This piece stands over the tongue of a tilting plate and holds the screw that pushes the tongue sideways. Datum is the middle of its foot on the base, x toward the instrument, z up, in mm.

- Base: two M4 screws from below at (6, ±19), reaching 7.5 mm in.
- Tongue: 20 wide, from z = 3 to 16, along x through the middle. It moves 3.2 up and 3.2 to each side, and must stay free.
- Side screw's bush, glued in: body 9 diameter and 12 long, with an 11 mm flange. Its axis is along y at x = -3.5, z = 11, and the flange seats at y = 26. Thrust is 35 N outward.
- Upright screw: in the tongue's middle at x = 0. Its 13 mm collar starts at z = 20 and a 14 mm knob at z = 22.5, and both move sideways with the tongue.

Cables pass above z = 24. Clean room, 150 a year.

I mill the bridge from 6061-T6 and anodise it. At 150 a year a casting die would not pay.

The tunnel is 27 wide and 19.5 high, which gives the tongue 3.5 mm beside and above it, 0.3 mm more than it moves. Outside, the bridge is 54 wide, so each leg is 13.5 mm thick. That takes the 12 mm bush in a plain 9 mm bore, its spot face running out at the rounded corner, so that part of the flange overhangs. The thrust pushes the flange off its seat, so the glue in the bore carries it: 35 N over about 340 mm² is 0.1 MPa, which is little for an epoxy.

The two M4 threads are 10 mm deep. At x = 6 they pass 3 mm beside the bush's bore.

The roof ties the legs together and ends at z = 23, below the cables. The upright screw's collar and the foot of its knob stand within its thickness, so it has an opening 25 mm across and 19 mm along x. That clears the 14 mm knob through its sideways travel. It leaves only 2 mm of roof at either end, which is enough because the 35 N goes down one leg into its screw.

The part in build123d (millimetres):

```python
"""Bridge."""

from build123d import *

TAPPED = {2: 6, 3: 8, 4: 10}  # depth of blind tapped holes
BASE_T = 9
BASE_EDGE = 0.8
BRIDGE_X, BRIDGE_L, BRIDGE_W, BRIDGE_H, BRIDGE_R = -97.5, 23, 54, 23, 8
ROOF_SLOT = (25, 19)
BRIDGE_SCREWS = [(BRIDGE_X + 6, y) for y in (-19, 19)]
GAP = 3
TONGUE_W = 20
TONGUE_H = 13
SWING = 3.5  # beside and over the tongue: the screws' collars seat 0.3 before it meets the bridge
TUNNEL_W, TUNNEL_H = TONGUE_W + 2 * SWING, GAP + TONGUE_H + SWING
BUSH_D = 9
SPOT_FACE = 14
YAW_X, YAW_Z = -101, 20
YAW_SEAT = TONGUE_W / 2 + GAP + TONGUE_H
UP = (Align.CENTER, Align.CENTER, Align.MIN)


def facing(way, points):
    """Places at the points, with their z along the way."""
    return [Plane(point, z_dir=way).location for point in points]


with BuildPart() as bridge:
    with BuildSketch():
        RectangleRounded(BRIDGE_L, BRIDGE_W, BRIDGE_R)
    extrude(amount=BRIDGE_H)
    chamfer(bridge.edges().group_by(Axis.Z)[-1], BASE_EDGE)
    Box(BRIDGE_L, TUNNEL_W, TUNNEL_H, align=UP, mode=Mode.SUBTRACT)
    with BuildSketch():
        SlotOverall(*ROOF_SLOT, rotation=90)
    extrude(amount=BRIDGE_H, mode=Mode.SUBTRACT)
    with Locations(facing((0, 1, 0), [(YAW_X - BRIDGE_X, BRIDGE_W / 2, YAW_Z - BASE_T)])):
        CounterBoreHole(BUSH_D / 2, SPOT_FACE / 2, BRIDGE_W / 2 - YAW_SEAT, BRIDGE_W / 2)
    with Locations(facing((0, 0, -1), [(x - BRIDGE_X, y) for x, y in BRIDGE_SCREWS])):
        Hole(4 / 2, TAPPED[4])

result = bridge.part
```
